A rover's front wall, 448 x 130 mm, carries the round base of an instrument arm, and this plate lies between the two. Seen from the front, with x and y from the wall's centre, it must cover a weight-saving pocket from x = -110 to -10 and y = -50 to 50, and leave the outer pockets beyond x = ±124 in view. The wall has M4 threads at x = -88, 0 and 88, y = ±60. The arm base is centred on (80, 1): its 87 mm flange bears on the plate, a 56 mm sleeve passes into the wall, six M4 screws stand on a 34 mm radius from 0 degrees, and a 4 mm dowel at 90 degrees on that radius carries up to 24 N m into the wall. Four are needed a year.

The plate is clamped between two stiff parts, so it works in compression and needs no depth of its own. I cut it by laser from 2 mm 5052 sheet, 242 x 130 mm. That takes the wall's full height and stops 3 mm short of the outer pockets.

Wall and arm base must locate each other directly. So the plate has play everywhere: 57 mm round the 56 mm sleeve, and 4.5 mm for the dowel as well as for the M4 screws. A close dowel hole here would only compete with the one in the wall. The arm's flange still bears on a ring 15 mm wide, outside the large hole. Only at 0 degrees does it overhang the plate's edge, by 2.5 mm, which leaves 12.5 mm of ring; the arm screw there stands 7 mm inside that edge, so it still clamps on the plate. The six wall screws sit near the top and bottom edges, clear of pocket and flange. The corners have a 1 mm radius.

CAD program (CadQuery, mm):

```python
"""Centre plate."""

import cadquery as cq

CLEARANCE = {2: 2.4, 2.5: 2.9, 3: 3.4, 4: 4.5, 5: 5.5, 2.2: 2.6, 2.9: 3.3}
DECK_Z = 367
BROW_Z = 235
SHEET = 2
WALL_TOP = DECK_Z - SHEET
PLATE_W = 242
PLATE_SCREW_X, PLATE_SCREW_Z = (-88, 0, 88), (240, 360)
ARM_X = 80
ARM_Z = 301
BASE_SLEEVE_D = 56
BASE_SCREW_R = 34

FRONT_H = WALL_TOP - BROW_Z
MID_Z = (BROW_Z + WALL_TOP) / 2

PLATE_SCREWS = [(x, z - MID_Z) for x in PLATE_SCREW_X for z in PLATE_SCREW_Z]

sheet = (
    cq.Workplane("XY")
    .rect(PLATE_W, FRONT_H)
    .extrude(SHEET)
    .edges("|Z")
    .fillet(1)
    .faces(">Z")
    .workplane(origin=(0, 0, 0))
    .pushPoints(PLATE_SCREWS)
    .hole(CLEARANCE[4])
)

# The arm's base: its sleeve, screws and dowel
sheet = (
    sheet.faces(">Z")
    .workplane(origin=(ARM_X, ARM_Z - MID_Z, 0))
    .hole(BASE_SLEEVE_D + 1)
    .polarArray(BASE_SCREW_R, 0, 360, 6)
    .hole(CLEARANCE[4])
    .pushPoints([(0, BASE_SCREW_R)])
    .hole(CLEARANCE[4])
)

result = sheet
```
